At the root of each arm of an exercise bench a rope pulley turns inside a steel clevis. There is open space on both sides of it, into which slack rope could fall and jam. This part fills the space, one on each side: four per bench, 80,000 a year.

Datum: the pulley's axis and middle plane. The axis stands nearly upright, 10° off plumb with the bench at rest.
- Pulley: 54 mm in diameter, 14.4 mm wide at the rim; rope 6 mm.
- Clevis cheeks: inner faces 16.0 mm from the middle plane. The clevis's web is 36 mm from the axis.
- A bush of 22.06 mm diameter runs in from each cheek towards the pulley and can carry the part.
- A 9.5 mm round bar lies in the middle plane, its end 29 mm from the axis.
- The part must not brake the pulley. It carries only the touch of slack rope.

Nothing here is loaded, so the part should be light, cheap and kind to the rope: a moulded polypropylene dish that slides over the bush.

Its outside is 62 mm, 4 mm beyond the pulley's rim all round, so a slack loop meets the dish and slides back into the groove. That still leaves 5 mm to the clevis's web. The inner face stands 8.0 mm from the middle plane, 0.8 mm off the rim, and a 6 mm rope cannot get in. It also passes the round bar with 3 mm to spare.

The dish is 7.8 mm deep and ends 0.2 mm short of the cheek. It can drift 1 mm in all between cheek and pulley. The upper dish therefore sinks onto the rim, where it still clears the round bar by 2.4 mm. Only its own weight presses there, about 7 g: with a friction of 0.3 that drags by some 0.02 N, which does not brake the pulley. The bore has 0.15 mm of play on each side of the bush, 0.3 mm in diameter.

Solid, it would sink and cost material. It is therefore a 2 mm floor with a rim and a hub of about the same thickness, open towards the cheek, so a simple two-part mould makes it.

The model, in FreeCAD:

```python
"""Root spacer. A dish on each bush fills the clevis beside the root pulley, and leads slack rope back into the groove"""

import math

import FreeCAD as App
import Part
from FreeCAD import Vector

INCH = 25.4
SHEET = 3.04
ARM_TUBE = (2.5 * INCH, 1.5 * INCH, 2.1, 14)
PULLEY_W = 14.4
ROOT_SPACER_D = 62
BUSH_D = (28, 22.06, 17.15)


def outline(*corners):
    """A polygon; a third number rounds that corner."""
    points = [Vector(c[0], 0, c[1]) for c in corners]
    edges, ends = [], []
    for i, corner in enumerate(corners):
        p = points[i]
        if len(corner) == 2:
            ends.append((p, p))
            continue
        radius = corner[2]
        back = (points[i - 1] - p).normalize()
        ahead = (points[(i + 1) % len(points)] - p).normalize()
        half = back.getAngle(ahead) / 2
        reach = radius / math.tan(half)
        start, end = p + back * reach, p + ahead * reach
        middle = p + (back + ahead).normalize() * (radius / math.sin(half) - radius)
        edges.append(Part.Arc(start, middle, end).toShape())
        ends.append((start, end))
    for i in range(len(ends)):
        edges.append(Part.LineSegment(ends[i - 1][1], ends[i][0]).toShape())
    return Part.Face(Part.Wire(Part.sortEdges(edges)[0]))


def turned(*profile):
    """A body of revolution about z, from (radius, z) corners."""
    return outline(*profile).revolve(Vector(0, 0, 0), Vector(0, 0, 1), 360)


r, hub, low, high = ROOT_SPACER_D / 2, BUSH_D[1] / 2 + 0.15, PULLEY_W / 2 + 0.8, ARM_TUBE[1] / 2 - SHEET - 0.2

result = turned((hub + 0.1, low), (r - 0.15, low, 0.8), (r, high), (r - 1.9, high), (r - 2.1, low + 2, 0.5), (hub + 2.1, low + 2, 0.5), (hub + 1.9, high), (hub, high))
Part.show(result)
```
